The plate holds a powered leg beside a patient's left hip. Origin on the hip axis; y rearward, heights from the axis, in mm.

- Leg joint, outer face: 76 ring, eight M5 and two 4 mm dowels on a 66 circle; 42 centre opening.
- The leg's stop lug, 8 wide, reaches inward to radius 40.5 and 6 deep into this face. It swings 108° forward and 21° back from hanging; a 4 mm buffer ends each way.
- The leg, 97 wide, sweeps past the plate. Hanging, it begins 50 below the axis and outside radius 51.5, and it reaches 9 inward of the plate's outer face.
- Support arm, inner face: M8 at y 360/410, heights -12/24; 8 mm dowels at y 353/417, height 6.
- Handlebar bracket on top, height 89: M8 at y 205/310. It brings 300 N down at y -385, 71 inboard of the plate's middle.
- Cable clip below, height -45: M5 at y 265.
- A 2.5 mm lead leaves the joint's centre rearward, on the patient's side.
- Hip pad, inner face: foam 160 long, 105 high and 15 thick, centred at y 35, height 12. It covers the joint's screws and the lead.
- Joint: 65 N m; hanging leg: about 105 N.
- 60 a year.

Bracket, joint and leg together bend the plate with about 306 N m at the bracket's rear screw. I laser-cut it from 15.88 mm 6061, thick enough for M8 threads in its top edge, then pocket and drill it. Three pockets 10 mm deep leave a 5.9 mm web and 12 mm ribs. With pocket and screw hole taken off, the bending stress there is 306,000 / 28,700 mm³ = 11 MPa. The handlebar's load, 71 mm inboard, also twists the plate with 300 × 0.071 = 21 N m. In the pocketed section that is about 21,300 × 15.88 / 41,800 mm⁴ = 8 MPa of shear. Together they make √(11² + 3 × 8²) = 18 MPa, against about 240 MPa at yield, so the pockets cost little strength.

Round the axis the plate is a 100 mm disc, inside the leg's sweep. Behind it the arm's lower edge stays high enough to clear the leg at 21 degrees back.

The lug runs in a way 6.5 mm deep. Its floor stays closed toward the patient, so no finger or cloth reaches the moving lug from that side, and its end walls back the buffers.

The joint's screw heads are sunk from the patient's side. A groove 7 × 4 mm takes the lead there. One dowel hole at the joint fits closely and the other has play, since two close holes would fight.

CAD program (build123d, mm):

```python
"""Left side plate."""

import functools
import itertools
import math
from build123d import *

X = Vector(1, 0, 0)
Z = Vector(0, 0, 1)
UP, DOWN = (Align.CENTER, Align.CENTER, Align.MIN), (Align.CENTER, Align.CENTER, Align.MAX)
SLAB = 15.88
PITCH = {3: 0.5, 4: 0.7, 5: 0.8, 6: 1, 8: 1.25, 10: 1.5, 12: 1.75}
TAP_DRILL = {3: 2.5, 4: 3.3, 5: 4.2, 6: 5, 8: 6.8, 10: 8.5, 12: 10.2}
CLEARANCE = {3: 3.4, 4: 4.5, 5: 5.5, 6: 6.6, 8: 9}
COUNTERBORE = {3: 6.5, 4: 8, 5: 9.5, 6: 11, 8: 14.5}
DOWEL_FIT = 0.02  # a dowel is pressed into a hole reamed so much under, and slips into one so much over
DOWEL_PLAY = 0.2  # where a pilot or another dowel already centres the piece, the hole is drilled so much over
HIP_Z = 902
HIP_RANGE = (-108, 21)
WIDTH_RAIL_Z = (850, 966)
SLIDER_Z = sum(WIDTH_RAIL_Z) / 2
CRANK_PAD = 80
CRANK_SCREWS = (25, 18)
CRANK_DOWEL = (8, 32)
ARM_REAR, ARM_TOP, ARM_LOW = 425, 991, 857
HOLDER_SCREW_Y = (205, 310)
HIP_CLIP_Y = 252
OUTPUT_T, OUTPUT_D, OUTPUT_PCD, OUTPUT_BORE, DOWEL_D = 10, 100, 66, 42, 4
LEAD_GROOVE = (7, 4, 125)
STOP_D = 8
STOP_LOW = 4
WAY_R = 39
WAY_FLOOR = STOP_LOW - 0.5
WAY_CORNER = 2.9
BUFFER = (7.5, 6, 4)
BUFFER_GAP = 0.5
P_CLIP_HX = 13.0  # from the bundle's axis to the screw


def grid(xs, ys, zs):
    return [Vector(p) for p in itertools.product(*(v if isinstance(v, (tuple, list)) else (v,) for v in (xs, ys, zs)))]


def both(half, middle=0):
    return middle - half, middle + half


def circle_of(count, pcd, z, start=0):
    return [Vector(pcd / 2, 0, z).rotate(Axis.Z, start + 360 * k / count) for k in range(count)]


def facing(point, out):
    return Plane(origin=point, z_dir=out).location


def swung(point, angle):
    return tuple(Vector(point).rotate(Axis.Z, angle))[:2]


def bore(points, out, d, depth):
    with Locations(*[facing(p, out) for p in points]):
        Cylinder(d / 2, depth, align=DOWN, mode=Mode.SUBTRACT)


def tapped(points, out, m, depth):
    """A blind thread with its tap drill three pitches deeper."""
    bore(points, out, m, depth)
    bore(points, out, TAP_DRILL[m], depth + 3 * PITCH[m])


def cleared(points, out, m, depth, sunk=0):
    bore(points, out, CLEARANCE[m], depth)
    if sunk:
        bore(points, out, COUNTERBORE[m], sunk)


def tight(d):
    return round(d - DOWEL_FIT, 2)


def easy(d):
    return round(d + DOWEL_FIT, 2)


def wide(d):
    return round(d + DOWEL_PLAY, 2)


def disc(d, low, top, mode=Mode.ADD):
    with Locations((0, 0, low)):
        Cylinder(d / 2, top - low, align=UP, mode=mode)


def outline(corners, plane=Plane.XY):
    """A polygon; a third number rounds that corner."""
    with BuildSketch() as sketch:
        points = [c[:2] for c in corners]
        turn = sum(a[0] * b[1] - a[1] * b[0] for a, b in zip(points, points[1:] + points[:1]))
        Polygon(*(points if turn > 0 else points[::-1]), align=None)
        for c in corners:
            if len(c) > 2:
                fillet(sketch.vertices().sort_by_distance((*c[:2], 0))[0], c[2])
    return plane * sketch.sketch


def handed(part, side, plane=Plane.XZ):
    return part if side > 0 else mirror(part, plane)


ARM_SCREW_Y, ARM_DOWEL_Y = (both(half, ARM_REAR - CRANK_PAD / 2) for half in (CRANK_SCREWS[0], CRANK_DOWEL[1]))
OUTPUT_SCREWS, OUTPUT_DOWELS = circle_of(8, OUTPUT_PCD, OUTPUT_T / 2, 22.5), circle_of(2, OUTPUT_PCD, OUTPUT_T)
WAY_END = STOP_D / 2 + BUFFER_GAP + BUFFER[2]


def output_face(low, sweep_range):
    """Holes for the torque ring, and the way in which the link's stop lug runs; its floor shuts it toward the patient."""
    bore([(0, 0, OUTPUT_T)], Z, OUTPUT_BORE, OUTPUT_T - low)
    cleared([(p.X, p.Y, low) for p in OUTPUT_SCREWS], -Z, 5, OUTPUT_T - low, OUTPUT_T / 2 - low)
    for spot, size in zip(OUTPUT_DOWELS, (easy, wide)):
        bore([spot], Z, size(DOWEL_D), OUTPUT_T - low)
    (first, last), far = sweep_range, OUTPUT_D
    with BuildSketch() as way:
        add(outline([swung((WAY_R / 2, -WAY_END), first), swung((far, -WAY_END), first), swung((far, 0), (first + last) / 2), swung((far, WAY_END), last), swung((WAY_R / 2, WAY_END), last)]))
        Circle(OUTPUT_D / 2 + 2, mode=Mode.INTERSECT)
        Circle(WAY_R, mode=Mode.SUBTRACT)
        fillet([v for v in way.vertices() if math.hypot(v.X, v.Y) < WAY_R + 1 and min(abs(swung((v.X, v.Y), -a)[1] - side * WAY_END) for a, side in ((first, -1), (last, 1))) < 0.01], WAY_CORNER)
    extrude(Pos(0, 0, WAY_FLOOR) * way.sketch, OUTPUT_T - WAY_FLOOR, dir=Z, mode=Mode.SUBTRACT)


ARM_SCREWS, ARM_DOWELS = grid(both(CRANK_SCREWS[1], HIP_Z - SLIDER_Z), ARM_SCREW_Y, OUTPUT_T), grid(HIP_Z - SLIDER_Z, ARM_DOWEL_Y, OUTPUT_T)
ARM_SUNK, SIDE_POCKET = 6, 10


@functools.cache
def make_side_plate(side):
    """In the hip's frame: x down, y rearward on the left side."""
    with BuildPart() as plate:
        low, top, bottom = OUTPUT_T - SLAB, HIP_Z - ARM_TOP, HIP_Z - ARM_LOW
        disc(OUTPUT_D, low, OUTPUT_T)
        extrude(outline([(20, 0), (20, 78, 20), (bottom, 135, 20), (bottom, ARM_REAR, 6), (top, ARM_REAR, 6), (top, 95, 20), (-OUTPUT_D / 2 + 5, 15)], Plane.XY.offset(low)), SLAB)
        with BuildSketch(Plane.XY.offset(OUTPUT_T)):  # pockets between upright ribs
            with Locations(((top + bottom) / 2 + 7, 232)):
                with GridLocations(0, 68, 1, 3):
                    RectangleRounded(88, 56, 9)
        extrude(amount=-SIDE_POCKET, mode=Mode.SUBTRACT)
        output_face(low, HIP_RANGE)
        with BuildSketch(Plane.XY.offset(low)):  # way for the torque lead, under the hip pad
            with Locations((0, LEAD_GROOVE[2] / 2)):
                SlotCenterToCenter(LEAD_GROOVE[2], LEAD_GROOVE[0], rotation=90)
        extrude(amount=LEAD_GROOVE[1], mode=Mode.SUBTRACT)
        cleared(ARM_SCREWS, Z, 8, SLAB, ARM_SUNK)
        bore(ARM_DOWELS, Z, tight(CRANK_DOWEL[0]), SLAB)
        tapped(grid(top, HOLDER_SCREW_Y, OUTPUT_T - SLAB / 2), -X, 8, 18)
        tapped([(bottom, HIP_CLIP_Y + P_CLIP_HX, OUTPUT_T - SLAB / 2)], X, 5, 10)
    return handed(plate.part, side)


result = make_side_plate(1)
```
